Two of these stand at the rear corners of the upper frame of a floor-cleaning robot, 400 a year. Take the foot's centre as zero, z up.

The foot is welded to a 4 mm steel platform. On top, at z = 610, lies a side rail of 25 mm square tube, flush with the post on both sides. A water tank's rear corner ends 17.5 inboard and 22.5 ahead of the post's axis. Flat sheet ribs, a cross beam and small brackets are welded to its faces between z = 50 and 410.

The push handle is bolted through the post at z = 556, fore and aft. Its M8 bolt runs in a steel sleeve of 14 outside diameter, welded in flush at both faces.

Staff push a dead machine with up to 400 N on the handle, half on each post. The cross beam adds at most 450 N downward per post. The frame is coated after welding and gets splashed.

Square tube suits this job: the ribs, beam and brackets all need flat faces to weld to. I use 25 × 25 × 3 in S235, the rail's own width, so the top joint is flush. It leaves more than 10 mm to the tank.

The worst case takes the post as fixed at its foot only: 200 N × 556 mm = 111 N m. The section modulus, with rounded corners, is 1,590 mm³, so the stress at the foot is 70 MPa against a yield of 235. The rail and ribs lower it further. The beam's 450 N is small for 251 mm² of steel.

The post is sawn to 610 mm, square at both ends. One 14.2 mm hole goes through both walls at z = 556 for the sleeve. It sits near the top, where little bending is left. After welding, the post is powder coated with the frame.

Platform, rail and sleeve close the tube. Without a vent, hot air blows through the last weld, and in the oven through any pinhole and the powder over it. So a 4 mm hole goes through the inboard wall only, midway across it, at z = 10: clear of the foot's weld, and where a push on the handle hardly stresses the wall. The same piece serves both corners: one is turned half round, so that its vent faces inboard too.

CAD program (CadQuery, mm):

```python
"""Rear post."""

import cadquery as cq

SHEET_T = 4
FRAME_Z = 440
FLOOR_Z = FRAME_Z + SHEET_T
TUBE = 25
TUBE_T = 3
TUBE_R = 4
RAIL_Z = 1079
HANDLE_Z = 1000
SLEEVE_D = 14
VENT_D = 4
VENT_Z = 10


def square_bar(size, radius, length):
    return (
        cq.Workplane("XY")
        .rect(size, size)
        .extrude(length)
        .edges("|Z")
        .fillet(radius)
    )


POST_L = RAIL_Z - TUBE - FLOOR_Z

post = square_bar(TUBE, TUBE_R, POST_L).cut(
    square_bar(TUBE - 2 * TUBE_T, TUBE_R - TUBE_T, POST_L)
)

sleeve_bore = (
    cq.Workplane("XZ", origin=(0, 0, HANDLE_Z - FLOOR_Z))
    .circle((SLEEVE_D + 0.2) / 2)
    .extrude(TUBE, both=True)
)

# vent, through the inboard wall only
vent = cq.Workplane("YZ", origin=(0, 0, VENT_Z)).circle(VENT_D / 2).extrude(-TUBE)

result = post.cut(sleeve_bore).cut(vent)
```
